A pool cleaner is switched on by a magnet that moves under its hood. This part is what the finger pushes.

- The hood has a flat of 14 × 26 mm there, sunk 3.4 mm into its curve at the middle and 2.5 mm thick, with a slot of 6.0 × 21.6 mm. Travel must be 12 mm, ended by the slot itself.
- Below the hood, a magnet carrier hangs on this part. Its socket is 5.66 × 9.66 mm, with the long side along the slot. The socket's floor lies 7 mm below the flat's outer face; it is 2 mm thick and has a 3.4 mm hole in the middle for a 2.9 × 9.5 mm tapping screw.
- The carrier has a side arm and must not twist.
- A foam pad under the hood gives 4 N of friction.
- A finger may push with 30 N at the end of travel.
- It must be easy to find with wet hands, and must run without grease in pool water.
- 30,000 a year.

The travel fixes the neck: 21.6 − 12 = 9.6 mm long, and 5.6 mm wide with 0.2 mm of play on each side. This rectangular neck also fits the carrier's socket and keeps the arm from twisting. At the end of travel, 30 N on 5.6 × 2.5 mm is 2.1 MPa, which is harmless.

The knob is 8.6 × 10.6 mm and laps the slot by 1.3 mm on each side, so it cannot fall through. With its travel it sweeps 22.6 mm of the flat's 26 mm. It stands 8.5 mm above the flat and 5.1 mm above the hood's curve, enough for a wet finger to push against, and its sides lean 5°.

One tapping screw from below holds the carrier. Its 2.4 mm hole runs 13.5 mm up into the knob. That is deeper than the screw needs, but it cores out the thick middle and leaves 2 mm at the top.

Acetal slides on the hood without grease. The piece is injection moulded, parted under the knob.

The part in CadQuery (millimetres):

```python
"""Switch slider, upright as in use: z = 303 is the outer face of the hood's flat, and the slot runs along y."""

import cadquery as cq

RIB_DRAFT = 0.6
PILOT_D = 2.4
SWITCH_Z = 303
SWITCH_TOP_Z = 311.5
SWITCH_NECK = (5.6, 9.6)
CARRIER_Z = 296

head = (
    cq.Workplane("XY", origin=(0, 0, SWITCH_Z))
    .placeSketch(cq.Sketch().rect(8.6, 10.6).vertices().fillet(1.4))
    .extrude(SWITCH_TOP_Z - SWITCH_Z, taper=5)
)

neck = (
    cq.Workplane("XY", origin=(0, 0, SWITCH_Z))
    .rect(*SWITCH_NECK)
    .extrude(CARRIER_Z - SWITCH_Z, taper=RIB_DRAFT)
)

# The cored hole for a tapping screw.
pilot = (
    cq.Workplane("XY", origin=(0, 0, CARRIER_Z))
    .circle(PILOT_D / 2)
    .extrude(SWITCH_TOP_Z - 2 - CARRIER_Z, taper=RIB_DRAFT)
)

slider = head.union(neck).cut(pilot)

result = slider
```
